This shaft takes a gearbox's torque out to a track sprocket on a beach robot, through wet salt sand. Positions are mm along the axis from the sprocket's middle, outward positive. The gearbox's hollow shaft, bore 30, reaches from -210 to -88. A 30 x 62 x 16 bearing follows, up to -72, then a lip seal for a 35 mm shaft. The sprocket's hub, bore 30, reaches from -32 to 55. Hub and hollow shaft both have keyways for 8 x 7 keys. Torque peaks at 140 N m while the track pulls sideways with 2,830 N at the sprocket. Everything must come apart outward for service. Two per robot, 60 a year.

The bores fix most of the shaft at 30 mm, so I check whether stainless is strong enough there. At the bearing's middle, 80 mm from the pull, bending is 226 N m, or 85 MPa. Torsion adds 26 MPa, and together they make 97 MPa, about half the yield of 304. Carbon steel would be stronger, but it would rust under the seal lip and cut it.

Between bearing and hub the shaft is 35 mm. That gives the seal its running surface, and its two shoulders locate the bearing on one side and the hub on the other.

Each keyway is 50 mm long and 4 mm deep, centred in its bore. The shaft is 263 mm long and ends 1 mm inside the hollow shaft and the hub. A washer on the M12 thread in each end therefore clamps those parts and not the shaft itself. It is turned from bar, then the keyways are milled.

The part in CadQuery (millimetres):

```python
"""Drive shaft."""

import cadquery as cq

PLATE = 5
PITCH = {3: 0.5, 4: 0.7, 5: 0.8, 6: 1, 8: 1.25, 10: 1.5, 12: 1.75, 16: 2}
TRACK_Y = 456
AXLE_THREAD = 23
GEARBOX_W = 112
DRIVE_D, HUB_FROM, HUB_TO = 30, -32, 55
CHASSIS_Y = 363
CHASSIS_OUT = CHASSIS_Y + PLATE


def revolved(*points):
    """A half section of (diameter, z) points, turned about z."""
    return cq.Workplane("XZ").polyline([(d / 2, z) for d, z in points]).close().revolve(360, (0, 0, 0), (0, 1, 0))


def tapped_end(d, deep, z, way):
    """A blind tapped hole in the end at z of a turned piece, with its tap drill's point."""
    core, drilled = round(d - PITCH[d] - 0.01, 1), deep + 3 * PITCH[d]
    return revolved(*[(a, z + way * b) for a, b in ((0, 0), (d, 0), (d, deep), (core, deep), (core, drilled), (0, drilled + 0.3 * core))])


def keyway(shaft_d, z, length):
    """For a DIN 6885 A key 8 x 7."""
    return cq.Workplane("YZ", origin=(shaft_d / 2 - 4, 0, z)).slot2D(length, 8, 90).extrude(5)


DRIVE_SHAFT = (CHASSIS_Y - GEARBOX_W - PLATE + 1 - TRACK_Y, HUB_TO - 1)
DRIVE_KEYS = (CHASSIS_Y - GEARBOX_W / 2 - TRACK_Y, (HUB_FROM + HUB_TO) / 2)
DRIVE_SHOULDER = CHASSIS_OUT + 16 - TRACK_Y

(a, b), d = DRIVE_SHAFT, DRIVE_D - 0.01
shaft = (
    revolved((0, a), (28, a), (d, a + 1), (d, DRIVE_SHOULDER), (34, DRIVE_SHOULDER), (35, DRIVE_SHOULDER + 1.5), (35, HUB_FROM), (d, HUB_FROM), (d, b - 1), (28, b), (0, b))
    .cut(tapped_end(12, AXLE_THREAD, a, 1))
    .cut(tapped_end(12, AXLE_THREAD, b, -1))
)
for z in DRIVE_KEYS:
    shaft = shaft.cut(keyway(DRIVE_D, z, 50))

result = shaft
```
